Four of these uprights form the corners and the feet of a tube amplifier's case, 80 a year. Two oak walls meet each one at right angles. Measured from the shelf and from the post's two outer faces, each wall is 10 mm thick, starts 8 mm in, runs from 11 to 83 mm up, and ends in a shoulder 28 mm from the outer face it runs towards; a tongue 5 mm thick in mid-wall, from 21 to 73 mm up, goes on for another 10 mm. The case is flush on top at 83 mm, stands in a heated living room and weighs up to 8 kg, so a foot that catches when it is dragged takes about 40 N sideways.

The post is oak like the walls, with the grain upright, and is glued to them. It is 28 mm square, to meet both shoulders, and 83 mm high.

Each tongue gets a mortise that a router cuts: 5.2 mm wide and 10.5 mm deep, with round ends. The ends' centres are 52 mm apart, so the square tongue fits between them without chiselling. The depth leaves 0.5 mm for glue. The two mortises come within 2.7 mm of each other at their inner corners; about 2 mm deeper and they would meet. Outside them 10.4 mm of wood remains.

A foot that catches puts 40 N × 47 mm = 1.9 N·m into the joint. Over two glued faces of 52 × 10 mm that is about 0.2 MPa, which is little for wood glue.

The outer upright edge is rounded to 4 mm and the other three to 2 mm.

The model, in CadQuery:

```python
"""Post, upright on the shelf at z = 0. The origin is mid-post; the two outer faces are at x = -14 and y = -14."""

import cadquery as cq

HEIGHT = 83
POST, POST_R, POST_OUTER_R = 28, 2, 4
WALL = 10
WALL_H = 72
WALL_INSET = 8
TENON_H = 52
MORTISE_W, MORTISE_DEEP = 5.2, 10.5
WALL_Z = HEIGHT - WALL_H / 2
MORTISE_AT = WALL_INSET + WALL / 2 - POST / 2

post = (
    cq.Workplane("XY")
    .box(POST, POST, HEIGHT, centered=(True, True, False))
    .edges("|Z and (>X or >Y)")
    .fillet(POST_R)
    .edges("|Z and <X and <Y")
    .fillet(POST_OUTER_R)
)

for face in (
    cq.Plane((POST / 2, MORTISE_AT, WALL_Z), (0, 0, 1), (1, 0, 0)),
    cq.Plane((MORTISE_AT, POST / 2, WALL_Z), (0, 0, 1), (0, 1, 0)),
):
    mortise = cq.Workplane(face).slot2D(TENON_H + MORTISE_W, MORTISE_W).extrude(-MORTISE_DEEP)
    post = post.cut(mortise)

result = post
```
